A servo's lead leaves through its end wall, and a tug of 10 N on it must not reach the solder joints. Users also bend it sharply, in every direction, right at the case.

The lead is a flat ribbon of three cores, each 1.2 mm thick, at 1.27 mm pitch. The wall is 1.1 mm thick. Its notch is 5.2 mm wide with 1 mm corner radii and is open at the bottom; the lead's centre lies 1.35 mm under the notch's closed end. After the part is slid in, a cover closes the notch and presses up to 1.1 mm below the lead's centre. Inside, a circuit board begins 2.3 mm from the wall's outer face. Outside there is no firm limit. We fit 200,000 a year.

The part has to grip the lead, lock into the wall and soften the bend, which calls for something rubbery. TPE does it and moulds in short cycles.

A neck of 5.2 × 2.7 mm fills the notch. It reaches 1.35 mm below the lead's centre and the cover comes to 1.1, so closing the case squeezes it by 0.25 mm onto the lead. Flanges of 6.4 × 3.8 mm on both sides of the wall keep it from pulling through. The inner one is 0.9 mm thick and ends 0.25 mm before the board.

The passage is a slot 1.0 mm high for a 1.2 mm lead, so it grips along its whole length. It needs a side core in the mould.

Outside, a nose 4.2 mm long tapers from 5.8 × 3.3 to 5.2 × 2.7 mm. It gets more flexible toward its tip, which spreads the bend.

The part in build123d (millimetres):

```python
"""Strain relief. The lead leaves along -x; x = 0 is the outside of the end wall."""

from build123d import *

WALL = 1.1
EDGE = 0.2  # radius of the moulded edges
PLAY = 0.05  # the neck is longer than the wall is thick by this much
CORE_D = 1.2
CORE_PITCH = 1.27
COLLAR, COLLAR_L = (6.4, 3.8), 1.4
NOSE_ROOT, NOSE_TIP, NOSE_L, RELIEF_R = (5.8, 3.3), (5.2, 2.7), 4.2, 1.0
NECK, FLANGE_L = (5.2, 2.7), 0.9
LEAD_GRIP = 0.2


def lead_passage(past=0):
    with BuildPart(mode=Mode.PRIVATE) as passage:
        with BuildSketch(Plane.YZ.offset(-COLLAR_L - NOSE_L - past)):
            SlotCenterToCenter(2 * CORE_PITCH, CORE_D - LEAD_GRIP)
        extrude(amount=past + NOSE_L + COLLAR_L + WALL + PLAY + FLANGE_L)
    return passage.part


with BuildPart() as relief:
    for x, size in ((-COLLAR_L, NOSE_ROOT), (-COLLAR_L - NOSE_L, NOSE_TIP)):
        with BuildSketch(Plane.YZ.offset(x)):
            RectangleRounded(*size, RELIEF_R)
    loft(ruled=True)
    for x, length, size in ((-COLLAR_L, COLLAR_L, COLLAR), (0, WALL + PLAY, NECK), (WALL + PLAY, FLANGE_L, COLLAR)):
        with BuildSketch(Plane.YZ.offset(x)):
            RectangleRounded(*size, RELIEF_R)
        extrude(amount=length)
    fillet(relief.faces().filter_by(Plane.YZ).sort_by(Axis.X)[1].outer_wire().edges(), EDGE)
    add(lead_passage(), mode=Mode.SUBTRACT)

result = relief.part
```
